This carries the 0.5 mm polyester mesh, with 0.2 mm openings, that lets clean water out of a pool cleaner's tray; the owner takes it off by hand to empty the tray. From the centre of the tray's rim as datum, the rim is an octagon of 189 x 251 mm with a wall 1.8 mm thick, a round socket 45 mm across stands in its middle at the same height, and barbs 11 mm wide stick out 0.95 mm from the end walls at y ±52, 16 mm down. A feed tube 40.8 mm across, with an O-ring 41.3 mm across, passes down through the frame into the socket. Tabs above end 2.7 mm over the rim's edge, and at x ±20, from y 36 to 76 on both sides, 7.7 mm over it; four more, on the x and y axes 19 to 27 mm from the centre, end 2.7 mm over the socket. At work the tray hangs 0.2 mm lower, on its latches; a clogged mesh lifts with 3 kPa. No gap may pass what the mesh stops, in chlorinated water, 50,000 a year.

Sand would pass an ordinary lid joint, so the frame has a groove 5 mm deep that straddles the tray's rim, and a sleeve round the socket. With the frame centred, the gaps at the rim are 0.15 mm, less than the mesh's openings, and stay so if it lifts a little. Pushed aside, it narrows one gap at the rim as it widens the other. The socket has only the sleeve: with a bore of 45.3 mm, which gives the same gap as at the rim, 0.3 mm would open on one side, and sand that the mesh stops would get out once the frame lifts. So the sleeve's bore is 45.15 mm. Pushed aside, that leaves 0.15 mm, and 0.16 mm with the frame lifted 0.4 mm to the tabs.

The frame is ASA, moulded on to the mesh, so there is no edge to glue. It is 2.5 mm thick with ribs 4 mm wide. At 3 kPa a rib carries 0.003 × 36 = 0.11 N/mm over 72 mm between the tabs and the rim. Plain, it would sag about 3.6 mm. Webs 5 mm high on the four outer cross ribs, which meet the higher tabs, bring that to about 0.2 mm. The middle cross rib has no web: over the 65 mm from the socket's tabs to the rim it still sags about 2.7 mm, which bows the mesh but opens no gap.

Four clips, 20 mm wide, hang down the end walls and snap over the barbs with 12 x 5 mm eyes. Each has a small lift for the thumb at its foot. A slide at each end of the mould forms eyes and lifts.

CAD program (FreeCAD, mm):

```python
"""Screen frame. Moulded on to the mesh, which lies under its ribs; z = 0 lies on the tray's rim."""

import math
import FreeCAD as App
import Part
from FreeCAD import Vector

WALL = 2.5
DRAFT, LONG_DRAFT = 0.6, 0.55  # ribs, bosses and bores; deep walls
CLOSE = 0.15  # a side, where the gap must also keep water or sand back
BELLY = 12
FLOOR = BELLY + WALL
RIB_T = 1.6
SPIGOT_D = 40.8
TRAY_PLAN = ((95, 68), (46, 126))
TRAY_R = 14
TRAY_TOP = 72
TRAY_WALL = 2.9
SCREEN_RIM = 9
SCREEN_RIB = 4
SCREEN_RIBS = (40, 72)
SCREEN_WEB = 5
SCREEN_GROOVE, SCREEN_LIP = 5, 1.8  # the tray's rim runs in a groove: its depth, and the lips beside it
CLIP_Y = 52
CLIP = (20, 20)
CLIP_EYE = (12, 5)
NIB_Z = 56
SIGNS = ((1, 1), (-1, 1), (-1, -1), (1, -1))


def slope(length, draft=DRAFT):
    return abs(length) * math.tan(math.radians(draft))


def post(d, z0, z1, draft=DRAFT):
    """A round boss or cored hole on the z axis: d across at z0, narrowing by its draft toward z1."""
    r, length = d / 2, abs(z1 - z0)
    return Part.makeCone(r, r - slope(length, draft), length, Vector(0, 0, z0), Vector(0, 0, z1 - z0))


def pad(length, width, at, z0, z1, draft=DRAFT):
    """A rib or pad: length x width at z0, centred on at, narrowing by its draft toward z1."""
    x, y, height = length / 2, width / 2, abs(z1 - z0)
    s = slope(height, draft)
    wedge = Part.makeWedge(-x, 0, -y, s - y, s - x, x, height, y, y - s, x - s)
    turn = App.Rotation(Vector(1, 0, 0), 90 if z1 > z0 else -90)
    wedge.Placement = App.Placement(Vector(at[0], at[1], z0), turn)
    return wedge


def block(length, width, height, at, z=0):
    """A plain box, centred on at, standing on z."""
    return Part.makeBox(length, width, height, Vector(at[0] - length / 2, at[1] - width / 2, z))


def quarters(x, y):
    return [(sx * x, sy * y) for sx, sy in SIGNS]


def octagon(plan):
    return [Vector(sx * x, sy * y, 0) for sx, sy in SIGNS for x, y in plan[:: sx * sy]]


def tray_outline(amount=0, z=0):
    """The tray's rounded outline at height z, grown by amount."""
    corners = octagon(TRAY_PLAN)
    radius = TRAY_R + amount
    arcs = []
    for i, corner in enumerate(corners):
        n1 = (corner - corners[i - 1]).cross(Vector(0, 0, 1)).normalize()
        n2 = (corners[(i + 1) % len(corners)] - corner).cross(Vector(0, 0, 1)).normalize()
        centre = corner - (n1 + n2) * (TRAY_R / (1 + n1.dot(n2))) + Vector(0, 0, z)
        middle = (n1 + n2).normalize()
        arcs.append((centre + n1 * radius, centre + middle * radius, centre + n2 * radius))
    edges = []
    for i, arc in enumerate(arcs):
        edges.append(Part.LineSegment(arcs[i - 1][2], arc[0]).toShape())
        edges.append(Part.Arc(*arc).toShape())
    return Part.Wire(edges)


def tray_pad(amount, z0, z1, draft=DRAFT):
    """The tray's outline grown by amount at z0, narrowing by its draft toward z1."""
    end = amount - slope(z1 - z0, draft)
    return Part.makeLoft([tray_outline(amount, z0), tray_outline(end, z1)], True, True)


length, width, lean = 2 * TRAY_PLAN[0][0], 2 * TRAY_PLAN[1][1], slope(TRAY_TOP - FLOOR, LONG_DRAFT)
outer, inner, socket = CLOSE - lean, lean - TRAY_WALL - CLOSE, SPIGOT_D + 4.2 + CLOSE  # the socket's one lip has CLOSE across, not a side

panes = Part.Face(tray_outline(-SCREEN_RIM)).extrude(Vector(0, 0, WALL))
ribs = [
    Part.makeCylinder(SPIGOT_D / 2 + SCREEN_RIM, WALL),
    block(SCREEN_RIB, width, WALL, (0, 0)),
    block(length, SCREEN_RIB, WALL, (0, 0)),
]
for y in SCREEN_RIBS:
    for way in (1, -1):
        ribs.append(block(length, SCREEN_RIB, WALL, (0, way * y)))
for rib in ribs:
    panes = panes.cut(rib)
feed = Part.makeCylinder(SPIGOT_D / 2 + 0.8, WALL)  # passes the feed tube's O-ring

# lips on both sides of the tray's rim and a closer one round its socket: even if the screen lifts or is pushed aside, no way past them reaches the mesh's 0.2 mm
frame = tray_pad(outer + SCREEN_LIP, WALL, -SCREEN_GROOVE)
frame = frame.cut(tray_pad(outer, 0, -SCREEN_GROOVE, -DRAFT))
clips = [
    pad(SCREEN_LIP, CLIP[0], at, WALL, -CLIP[1])
    for at in quarters(length / 2 + outer + SCREEN_LIP / 2, CLIP_Y)
]
inner_lip = tray_pad(inner, 0, -SCREEN_GROOVE).cut(tray_pad(inner - SCREEN_LIP, 0, -SCREEN_GROOVE, -DRAFT))
socket_lip = post(socket + 2 * SCREEN_LIP, 0, -SCREEN_GROOVE).cut(post(socket, 0, -SCREEN_GROOVE, -1))
frame = frame.multiFuse(clips + [inner_lip, socket_lip]).removeSplitter()
frame = frame.cut(panes).cut(feed)

for at in quarters(length / 2 + 1, CLIP_Y):
    frame = frame.cut(block(2 * WALL, CLIP_EYE[0], CLIP_EYE[1], at, NIB_Z - TRAY_TOP))

additions = [block(2, CLIP[0] - 2, 1.5, at, -CLIP[1]) for at in quarters(length / 2 + 1.5, CLIP_Y)]  # thumb lift
for y in SCREEN_RIBS:  # webs that stiffen the ribs against a clogged mesh
    strip = Part.makePlane(length, RIB_T, Vector(-length / 2, y - RIB_T / 2, 0))
    span = 2 * max(v.X for v in strip.common(Part.Face(tray_outline(-TRAY_WALL))).Vertexes)
    for way in (1, -1):
        additions.append(pad(span, RIB_T, (0, way * y), WALL, WALL + SCREEN_WEB, 1))
frame = frame.multiFuse(additions).removeSplitter()

result = frame
Part.show(result)
```
